An encoder's body rides on a motor shaft's tail by its own bearings. It needs a tie to the motor that stops it from turning but lets it follow the shaft: some hundredths of a millimetre across, and about 0.15 mm along as the shaft warms.

Centre the part on the shaft. On the motor side are two posts with M3 threads at 35 mm radius, 0° and 180°, their tops in one plane. On the body are two feet with M2.5 threads at 18.5 mm radius, 90° and 270°, which land on the part's other face. The body's hub, 27 mm across, sits in the middle just behind. A cover limits the radius to 40 mm.

At assembly the body must be trimmed by 2° each way. Dry, up to 95 °C, 3,000 rpm. 10,000 a year.

Two pairs of leaves in one flat sheet do it. Two upright leaves, 36 mm long, hang a stiff frame on the posts and give sideways. Two level ones, 32 mm long, carry the feet and give up and down. Turning would have to stretch them, so that way stays stiff.

Leaves 1 mm wide in 0.3 mm sheet have about 27 mm free beside the post tabs: 2 x 192EI/L³ is roughly 90 N/mm across. Along the shaft, all four together give about 4.5 N/mm, so 0.15 mm of growth puts under 1 N on the encoder's bearings.

The post holes are slots with 2.4 mm between centres: 1.2 mm each way at 35 mm radius is the 2° of trim. A 32 x 36 mm window clears the hub. Hard 301 strip is springy as bought, so the plate is blanked at one stroke and needs no hardening.

The part in CadQuery (millimetres):

```python
"""Spring plate. A stiff frame hangs on the posts by two upright leaves, and carries the body by two level ones: soft across and along the shaft, stiff against turning."""

import math
import cadquery as cq

CLEAR = {2: 2.4, 2.5: 2.9, 3: 3.4, 4: 4.5, 6: 6.6}


def polar(radius, angle):
    return radius * math.cos(math.radians(angle)), radius * math.sin(math.radians(angle))


def circle_of(radius, angles):
    return [polar(radius, angle) for angle in angles]


PLATE_SCREW_R = 35
SPRING_PLATE_T = 0.3
SPRING_PLATE_R = 39
SPRING_PLATE_H = 60
LEAF_W, LEAF_GAP, OUTER_LEAF, INNER_LEAF = 1, 2, (32, 18), (18.5, 16)  # each pair of leaves: from the axis, and half its span
FOOT_HOLES = circle_of(INNER_LEAF[0], (90, 270))
PLATE_HOLES = circle_of(PLATE_SCREW_R, (0, 180))
TAB_W, TAB_SLOT, FOOT_TAB_D = 9, 2.4, 6.4  # the slots trim 2 degrees each way

(outer, tall), (inner, wide) = OUTER_LEAF, INNER_LEAF


def rounded_plates(points, width, height, radius):
    return (
        cq.Workplane("XY")
        .pushPoints(points)
        .rect(width, height)
        .extrude(SPRING_PLATE_T)
        .edges("|Z")
        .fillet(radius)
    )


window = rounded_plates([(0, 0)], 2 * wide, 2 * inner - LEAF_W, 1)

outer_gap_x = outer - (LEAF_W + LEAF_GAP) / 2
outer_gaps = rounded_plates([(outer_gap_x, 0), (-outer_gap_x, 0)], LEAF_GAP, 2 * tall, 0.8)

inner_gap_y = inner + LEAF_W / 2 + LEAF_GAP
inner_gaps = rounded_plates([(0, inner_gap_y), (0, -inner_gap_y)], 2 * wide, 2 * LEAF_GAP, 1)

tab_l = SPRING_PLATE_R - outer
tab_x = outer - LEAF_W / 2 + tab_l / 2
tabs = rounded_plates([(tab_x, 0), (-tab_x, 0)], tab_l, TAB_W, 0.8)

feet = cq.Workplane("XY").pushPoints(FOOT_HOLES).circle(FOOT_TAB_D / 2).extrude(SPRING_PLATE_T)

plate = (
    cq.Workplane("XY")
    .rect(2 * outer + LEAF_W, SPRING_PLATE_H)
    .extrude(SPRING_PLATE_T)
    .intersect(cq.Workplane("XY").circle(SPRING_PLATE_R).extrude(SPRING_PLATE_T))
    .cut(window)
    .cut(outer_gaps)
    .cut(inner_gaps)
    .union(tabs)
    .union(feet)
    .faces(">Z")
    .workplane(origin=(0, 0, 0))
    .pushPoints(FOOT_HOLES)
    .hole(CLEAR[2.5])
    .pushPoints(PLATE_HOLES)
    .slot2D(TAB_SLOT + CLEAR[3], CLEAR[3], 90)
    .cutThruAll()
)

result = plate
```
